- The upper floor of a robot's wheeled base. It carries a mast that holds a tray, and the control board.
- Datum: the mast's axis; x to the robot's left, y to its rear, in mm.
- Mast foot on top: 90 square, four M6 screws on a 66 square.
- Below: four pillars with M6 threads at (±122, -96) and (±122, 108). Four M5 studs rise at (±156, -38) and (±156, 58), from caps that touch the underside.
- Control board, 180 × 88, centred at (0, 97): six M3 points at x = -85, 0, 85 and 39 to each side of its middle.
- Leads pass at (±105, 18) through grommets for a 28 hole. A breaker with an M12 neck sits at (-114, 72).
- The skirt's inside is an oval at this height: 232 to each side, 220 ahead, 238 behind.
- Load: 15 N m forward from the mast.
- Keep it light; 100 a year.

Everything here is a hole in one plane, so a flat laser-cut plate does it with no tooling. Aluminium keeps it light.

- It is 5 mm thick, which also suits the grommets. The mast's 15 N m splits into 7.6 N m ahead of the foot and behind it. Even if only the foot's own 90 mm width bent, less two 6.6 mm holes, the stress would be 7,600/320 = 24 MPa.
- The plate measures 344 × 296 mm. That leaves 16 mm from the studs' centres to the edge, and 12 mm from the rear standoffs'.
- The corners have a 70 mm radius. Square ones would all but touch the skirt in front.
- Pillars and mast get 6.6 mm clearance holes and the studs 5.5 mm, so the deck drops on without force.
- Six 4.2 mm holes take press-in standoffs, which lift the board off the metal.

The model, in OpenSCAD:

```openscad
// Deck.

$fn = 192;

// ISO 273 clearance holes
CLEAR_5 = 5.5;
CLEAR_6 = 6.6;
AXLE_Y = 10;
POST_X = 156;
POST_Y = 48;
POSTS = [for (side = [1, -1], way = [-1, 1]) [side * POST_X, AXLE_Y + way * POST_Y]];
DECK_T = 5;
DECK_SIZE = [344, 296];
DECK_R = 70;
PILLARS = [for (x = [122, -122], y = [-96, 108]) [x, y]];
GROMMETS = [[105, 18], [-105, 18]];
GROMMET_HOLE = 28;
BREAKER_AT = [-114, 72];
BREAKER_HOLE = 12.2;
BOARD_Y = 97;
BOARD_SCREWS = [for (x = [-85, 0, 85], y = [-39, 39]) [x, y]];
STANDOFF_D = 4.2;
FOOT_PITCH = 66;
FEET = [for (x = [-1, 1], y = [-1, 1]) [x, y] * FOOT_PITCH / 2];

module holes(places, d) {
    for (at = places)
        translate(at) circle(d = d);
}

module deck_blank() {
    difference() {
        offset(r = DECK_R)
            square([DECK_SIZE.x - 2 * DECK_R, DECK_SIZE.y - 2 * DECK_R], center = true);
        holes(POSTS, CLEAR_5);
        holes(PILLARS, CLEAR_6);
        holes(FEET, CLEAR_6);
        holes(GROMMETS, GROMMET_HOLE);
        holes([BREAKER_AT], BREAKER_HOLE);
    }
}

linear_extrude(height = DECK_T)
    difference() {
        deck_blank();
        translate([0, BOARD_Y]) holes(BOARD_SCREWS, STANDOFF_D);
    }
```
